A wash basin stands on a central drain tube and a front support. Datum: the drain tube's top end, on its axis.

1. Holds 40 L of cleaner and 30 kg of steel parts (4 L), 20 mm below the rim. All liquid runs to the drain.
2. Drain tube: 45.8 mm outside, upright; carries most of the weight.
3. Front support: flat plate 300 x 40 mm, centred 186 mm forward, top at +20 mm.
4. A 599 x 443 mm tray stands on feet at +21.5 mm, which touch 165 to 195 mm before and behind the axis.
5. Lid: 658 x 504 mm inside, drops over the rim at +210 mm.
6. Hinges need flat side walls 610 mm apart, from +155 to +185 mm and 164 to 194 mm behind the axis.
7. A G1/4 hose fitting passes the rear wall 264 mm to the right, at +191 mm.
8. 3,000 a year.

A seamless tub of this size, 3,000 times a year, justifies a draw die. The sheet is 1.5 mm steel of the DC01 family, in its deep-drawing grade DC04, powder coated.

Inside it measures 610 x 454 mm and is 188 mm deep to the flat floor, about 52 L in all. The 44 L of liquid and parts stays nearly 30 mm below the rim. The corner radius is 31 mm, a sixth of the depth. That is tight for one draw, so the form is struck again afterwards.

A step of 3.5 mm runs round the wall and stiffens it. Below it the tub is 603 x 447 mm, 2 mm clear of the tray on each side.

The floor falls 21.5 mm to the drain as a cone 330 mm across. It carries the weight on the tube, and ends just inside the tray's feet and the support plate, which both find flat floor. A film of cleaner stays on that level part, so not quite all of it runs off.

The rim is 654 x 498 mm, turned down 8 mm, and fits inside the lid. Holes of 46 and 13.5 mm take the drain tube and the hose fitting.

The part in CadQuery (millimetres):

```python
"""Basin. z = 0 is the ground; the brief's datum, the top end of the drain tube (here the stub), is at z = 810. x points right and y to the rear."""

import cadquery as cq

G1 = (33.249, 2.309)
TANK_TOP = 656
NECK_D = 46
NECK_OUT = 32
BASIN_T = 1.5
RIM_Z, RIM_W, RIM_D, RIM_CORNER, RIM_EDGE, RIM_LIP = 1020, 654, 498, 28, 4, 8
BOWL_W, BOWL_D, BOWL_CORNER, FLOOR_Z, FLOOR_R = 610, 454, 31, 830, 17
STEP_Z, STEP_IN, STEP_H = 948, 3.5, 8
SUMP_D, SUMP_FLAT, STUB_L = 330, 50, 24  # the cone carries the full basin on its stub
BULKHEAD_X, BULKHEAD_Z = 264, 1001  # above the bath, on the last flat of the rear wall, since the lid's hinge arm swings through the corner itself
BULKHEAD_HOLE = 13.5
TAIL_SEAT = 12
CONNECTOR = (G1, 25, 74, 16, 40, 35)


def frame(at, z, x):
    return cq.Plane(origin=at, xDir=x, normal=z)


AT_STUB = frame((0, 0, TANK_TOP + NECK_OUT + CONNECTOR[2] + 2 * TAIL_SEAT), (0, 0, -1), (1, 0, 0))
AT_BULKHEAD = frame((BULKHEAD_X, BOWL_D / 2 + BASIN_T, BULKHEAD_Z), (0, 1, 0), (0, 0, -1))
BASIN_HOLES = [(AT_STUB, NECK_D), (AT_BULKHEAD, BULKHEAD_HOLE)]
SUMP_DEEP = FLOOR_Z + BASIN_T - AT_STUB.origin.z - STUB_L


def rounded_rect(width, depth, corner):
    return cq.Sketch().rect(width, depth).vertices().fillet(corner)


def basin_form():
    """All that lies under the basin's wet face and rim."""
    floor = FLOOR_Z + BASIN_T
    sections = [
        rounded_rect(BOWL_W - 2 * inset, BOWL_D - 2 * inset, BOWL_CORNER - inset).moved(cq.Location((0, 0, z)))
        for z, inset in ((RIM_Z, 0), (STEP_Z + STEP_H, 0), (STEP_Z, STEP_IN), (floor, STEP_IN))
    ]
    bowl = cq.Workplane("XY").placeSketch(*sections).loft(ruled=True)
    for z, radius in ((STEP_Z + STEP_H, 6), (STEP_Z, 6), (floor, FLOOR_R)):
        bowl = bowl.edges().filter(lambda e: abs(e.Center().z - z) < 0.01).fillet(radius)
    sump = cq.Solid.makeCone(SUMP_FLAT / 2, SUMP_D / 2, SUMP_DEEP, cq.Vector(0, 0, floor - SUMP_DEEP))
    bowl = bowl.union(cq.Workplane(obj=sump))

    return (
        cq.Workplane("XY", origin=(0, 0, RIM_Z))
        .placeSketch(rounded_rect(RIM_W, RIM_D, RIM_CORNER))
        .extrude(floor - RIM_Z - 40)
        .cut(bowl)
        .faces(">Z")
        .edges()
        .fillet(RIM_EDGE)
    )


basin = basin_form().solids().faces("<Z").shell(-BASIN_T)
skirt = (
    cq.Workplane("XY", origin=(0, 0, RIM_Z - RIM_LIP))
    .rect(2 * RIM_W, 2 * RIM_D)
    .rect(BOWL_W + 10, BOWL_D + 10)
    .extrude(-RIM_Z)
)
basin = basin.cut(skirt)
for place, d in BASIN_HOLES:
    basin = basin.cut(cq.Workplane(place).circle(d / 2).extrude(-45))

result = basin
```
